A robot's wrist fork has two flat cheeks, one each side, with moving parts on both. They need guards that survive knocks against case edges and keep out fingers and paper dust. That makes 400 a year, and one shape should serve both cheeks. From the wrist axis, each cheek is bounded by a 61 mm radius about that axis and a 49 mm radius about a point 180 mm behind it, joined by straight lines. M4 threads, 10 mm deep, lie 58 mm behind at ±47 mm and 116 mm behind at ±43 mm. On one cheek a belt runs between two 42 mm pulleys, on the axis and 165 mm behind it, 22 mm high. Under it lie the reducer's flange, 106 mm across and centred on the axis, and the motor's plate, 86 mm wide and 8 mm thick, from 131 to 198 mm behind the axis; both have screw heads that rise to 11 mm. Behind the plate, the belt's tensioner is up to 12 mm high and reaches 222 mm behind the axis. On the other, cables and a clamp rise to 24 mm along the centre line.

Knocks rule out thin plastic. I choose an A356 sand casting: tough, light, and cheap to tool. The screw pattern is symmetrical about the centre line, so one pattern makes both guards.

The rim follows the cheek exactly. The guard is 29 mm high with a 4 mm wall, which leaves 25 mm inside, 1 mm above the cables and 3 mm above the pulleys. It is crowned: the sides stay steep low down, where the reducer's flange and the motor's plate need width, and draw in near the top. That shape slides off an edge instead of catching it, and its walls also leave the sand cleanly.

The screws stand in pillars that merge into the side walls. The pillars are about 20 mm high, and with straight sides they would tear the sand. So their sides have 2° of draft, widening toward the roof, which adds 0.7 mm there. The screws' heads sit in wells. The crown is only about 20.5 mm high at the outer edge of the heads' tops: from wells 17 mm above the rim, the 4 mm heads would reach 21 mm, stand about half a millimetre proud there and catch an edge. The wells therefore lie 16 mm above the rim, which keeps the heads about half a millimetre below the crown, and M4 × 25 screws reach 9 mm into the 10 mm threads. The rim is faced to lie flat on the cheek.

The model, in CadQuery:

```python
"""Fork cover."""

import math
import cadquery as cq

CLEAR = {3: 3.4, 4: 4.5, 5: 5.5, 6: 6.6, 8: 9, 10: 11, 12: 13.5, 16: 18}
SINK = {3: 6.5, 4: 8, 5: 10, 6: 11, 8: 15, 10: 18, 12: 20, 16: 26}


def polar(r, angle):
    return r * math.cos(math.radians(angle)), r * math.sin(math.radians(angle))


CHEEKS = [(-180, 0, 49), (0, 0, 61)]
FORK_COVER_H, FORK_COVER_WALL = 29, 4
FORK_COVER_SCREWS = [(x, s * y) for x, y in ((-58, 47), (-116, 43)) for s in (1, -1)]


def round_about(circles, z, grow=0):
    """The wire at height z of a band laid anticlockwise round two circles (x, y, r)."""
    (x1, y1, r1), (x2, y2, r2) = circles
    ahead = math.degrees(math.atan2(y2 - y1, x2 - x1))
    lean = math.degrees(math.acos((r1 - r2) / math.hypot(x2 - x1, y2 - y1)))

    def rim(x, y, r, angle):
        dx, dy = polar(r + grow, angle)
        return x + dx, y + dy

    return (
        cq.Workplane("XY", origin=(0, 0, z))
        .moveTo(*rim(x1, y1, r1, ahead + lean))
        .threePointArc(rim(x1, y1, r1, ahead + 180), rim(x1, y1, r1, ahead - lean))
        .lineTo(*rim(x2, y2, r2, ahead - lean))
        .threePointArc(rim(x2, y2, r2, ahead), rim(x2, y2, r2, ahead + lean))
        .close()
        .val()
    )


def fork_dome(wall):
    """The crowned side cover, from z = 0 up."""
    rows = [(0.0, 0), (0.3, 0.9), (0.55, 3.6), (0.75, 8.5), (0.9, 16), (0.975, 25), (1, 34)]  # share of the height, how far the outline has drawn in
    wires = [round_about(CHEEKS, f * (FORK_COVER_H - wall), -wall - inset) for f, inset in rows]
    return cq.Workplane(obj=cq.Solid.makeLoft(wires))


def pillar(x, y, draft=2):
    """Round a screw, from below the rim up; it widens toward the roof, so that it leaves the sand."""
    circles = [(x, y, 5.5), (x, 1.4 * y, 8)]
    wires = [round_about(circles, z, z * math.tan(math.radians(draft))) for z in (-1, FORK_COVER_H)]
    return cq.Workplane(obj=cq.Solid.makeLoft(wires, True))


room = fork_dome(FORK_COVER_WALL)
for x, y in FORK_COVER_SCREWS:
    room = room.cut(pillar(x, y))

screws = cq.Workplane("XY", origin=(0, 0, 16)).pushPoints(FORK_COVER_SCREWS)

cover = (
    fork_dome(0)
    .cut(room)
    .cut(screws.circle(SINK[4] / 2).extrude(12))  # keeps the heads below the crown
    .cut(
        cq.Workplane("XY", origin=(0, 0, 16))
        .pushPoints(FORK_COVER_SCREWS)
        .circle(CLEAR[4] / 2)
        .extrude(-18)
    )
)

result = cover
```
